Between a robot's hood and its tail hatch, a flat deck surrounds a fixed column 172 mm across. Two equal covers close it, one on each side of the column, so that each can be drawn away sideways. Design that cover; 800 a year.

Datum: the column's axis, with y pointing to the cover's own side. The other cover meets it at y = 0. Hood and hatch end at x = ±175.5, and a side trim at y = 243. All three stand 3 mm above the shell on which the cover lies. Tapped M4 holes wait at (±125, 75).

Beneath are fuses and a circuit board, reached a few times a year. Nothing is carried on the cover. It should match the painted plastic around it, and work from 5 to 35 °C.

The cover is flat, so it needs no forming tool. I cut it with a router from ABS sheet, which takes paint well. A laser would melt the edges and give off poisonous fumes, hydrogen cyanide among them. At 3 mm thick it lies level with its neighbours, and it is painted to match them.

The outline leaves gaps of 0.5 mm at the hood, the hatch, the side trim and the other cover. Over 15 °C the 350 mm length grows by about 0.4 mm, or 0.2 mm at each end, so the gaps don't close. At the column the cut-out has a 90 mm radius, 4 mm clear. The column may stand a little out of place, and paint shouldn't rub on steel.

Two 4.5 mm holes take the M4 screws. Between them 250 mm of plastic grows by about 0.3 mm, 0.15 mm at each screw, and each hole has 0.25 mm of play around its screw. Two screws are enough for a cover that carries nothing, and they make the fuses quick to reach.

CAD program (FreeCAD, mm):

```python
"""Top panel."""

import FreeCAD as App
import Part
from FreeCAD import Vector

CLEARANCE = {3: 3.4, 4: 4.5, 5: 5.5, 6: 6.6, 8: 9}  # holes for screws
TRIM = 3
SEAM_X, SEAM_GAP = 175, 0.5
BAND_TOP_Y = 243
COLUMN_D, COLUMN_GAP = 172, 4
PANEL_SCREW = (125, 75)
HOOD_SCREW = (189, 24)  # the hatch's lie opposite


def grid(xs, ys, x=0, y=0):
    return [(x + i, y + j) for i in xs for j in ys]


def either(size):
    return -size, size


TOP_SCREWS = [point for x, y in (PANEL_SCREW, HOOD_SCREW) for point in grid(either(x), either(y))]

panel = Part.makeBox(2 * SEAM_X, BAND_TOP_Y - 1.5 * SEAM_GAP, TRIM, Vector(-SEAM_X, SEAM_GAP / 2, 0))
cutters = [Part.makeCylinder(COLUMN_D / 2 + COLUMN_GAP, TRIM)]
for x, y in TOP_SCREWS:
    if abs(x) < SEAM_X and y > 0:
        cutters.append(Part.makeCylinder(CLEARANCE[4] / 2, TRIM, Vector(x, y, 0)))
panel = panel.cut(cutters)

result = panel
Part.show(result)
```
